When the blades of an air nipper wear out, the user takes out one pin and slides the set from its slot. That pin is the part wanted. Heights are from the tool's middle plane.

- Upper cheek, aluminium: from +4.55 to +10 mm, with a 4 mm hole and a counterbore of 4.6 mm, 1.8 mm deep.
- Lower cheek, aluminium: 4 mm hole from -4.55 mm; below it a steel insert, tapped M3, from -7 to -11 mm.
- Between the cheeks is a blade set with a 4 mm bore.
- A thin M3 nut, up to 1.8 mm high, locks the pin under the insert.
- Nothing may stand above +10 mm or below -14 mm.
- With the work centred, the blades push sideways with up to 353 N at each cut.
- The cheeks must not be drawn together, or the blades jam.
- It is turned with a screwdriver. 3,000 a year.

The load is modest: 353 N in double shear on a 3.97 mm pin is about 14 MPa. Wear and repeated removal matter more. So it is 16MnCr5, turned from bar, case-hardened on the bearing length and ground, then blackened. Head and thread stay soft, so they don't turn brittle.

The pin has 0.03 mm of play in its 4 mm holes and slides out by hand. At -7 mm it steps down to an M3 thread. That shoulder seats on the insert, so tightening cannot draw the cheeks onto the blades. A 2.3 mm neck lets the thread run out before the shoulder.

The 4.5 mm head fills the counterbore flush and has a slot 0.8 mm wide and 1 mm deep. The thread ends at -13.5 mm, which leaves at least 0.7 mm showing past the nut and 0.5 mm to the limit.

The model, in OpenSCAD:

```openscad
// Pivot pin.

$fn = 96;

CHEEKS = 20;  // over both cheeks
PIVOT_D = 4;
LEAD_IN = 0.3;  // chamfer of seats and shaft ends
PIN_PLAY = 0.03;  // off the pin, in both cheeks and the blade set
PIN_HEAD_D = 4.5;
PIN_HEAD_H = 1.8;  // sunk flush
PIN_SLOT_W = 0.8;
PIN_SLOT_DEPTH = 1;
M3_D = 3;
PIN_THREAD_L = 6.5;  // from the shoulder, neck included; ends 0.5 mm above the limit at -14 mm
PIN_NECK_D = 2.3;
PIN_NECK_W = 1.1;
INSERT_L = 3;
PIN_SHOULDER = -CHEEKS / 2 + INSERT_L;

r = (PIVOT_D - PIN_PLAY) / 2;
head = PIN_HEAD_D / 2;
top = CHEEKS / 2;
end = PIN_SHOULDER - PIN_THREAD_L;

module pin() {
    difference() {
        rotate_extrude()
            polygon([
                [0, top],
                [head - LEAD_IN / 2, top],
                [head, top - LEAD_IN / 2],
                [head, top - PIN_HEAD_H],
                [r, top - PIN_HEAD_H],
                [r, PIN_SHOULDER + LEAD_IN / 2],
                [r - LEAD_IN / 2, PIN_SHOULDER],
                [PIN_NECK_D / 2, PIN_SHOULDER],
                [PIN_NECK_D / 2, PIN_SHOULDER - PIN_NECK_W],
                [M3_D / 2, PIN_SHOULDER - PIN_NECK_W],
                [M3_D / 2, end + LEAD_IN],
                [M3_D / 2 - LEAD_IN, end],
                [0, end]
            ]);
        translate([0, 0, top])
            cube([PIN_SLOT_W, 2 * PIVOT_D, 2 * PIN_SLOT_DEPTH], center = true);
    }
}

pin();
```
